- A cross member in the narrow panels of a machine fence.
- It fits between two uprights, each 20 mm wide and 30 mm deep, whose facing sides are 462 mm apart.
- Wire mesh lies on the panel's outer face, across uprights and cross members alike, and is joined to them all.
- Worst load: a person leaning with 500 N at the middle of one cross member.
- Indoors, dry. 360 a year.

The mesh needs one flat plane to lie on, so the rail has the same 30 mm depth as the uprights. Using their section, 20 × 30 × 1.5 mm tube in S235, also means one stock size for the whole panel frame.

It stands with its 30 mm side in the direction of the push. Taken as simply supported, 500 N in the middle of 462 mm makes 58 N·m. With a modulus of about 1,095 mm³ that is 53 MPa, and the welded ends bring it lower.

The rail is sawn square at 462 mm, the full distance between the uprights, and welded in. It has no holes. Coating follows once the panel is complete, so the welds are covered too.

CAD program (CadQuery, mm):

```python
"""Narrow rail."""

import cadquery as cq

POST = dict(w=50, h=50, wall=2.5, r=4)
NARROW = 560
STILE = dict(w=20, h=30, wall=1.5, r=2)
CLIP_T = 3
POST_RIVET = dict(m=6, d=9, length=11, head=1, thread=7)
STILE_IN = POST["w"] / 2 + POST_RIVET["head"] + CLIP_T


def rounded_bar(w, h, r, x0, x1):
    return (
        cq.Workplane("YZ")
        .workplane(offset=x0)
        .rect(w, h)
        .extrude(x1 - x0)
        .edges("|X")
        .fillet(r)
    )


def tube(section, x0, x1):
    """A box section along X."""
    w, h, wall, r = section["w"], section["h"], section["wall"], section["r"]
    outer = rounded_bar(w, h, r, x0, x1)
    bore = rounded_bar(w - 2 * wall, h - 2 * wall, r - wall, x0, x1)
    return outer.cut(bore)


def rail_length(bay):
    return bay - 2 * STILE_IN - 2 * STILE["w"]


def fence_rail(bay):
    return tube(STILE, 0, rail_length(bay))


result = fence_rail(NARROW)
```
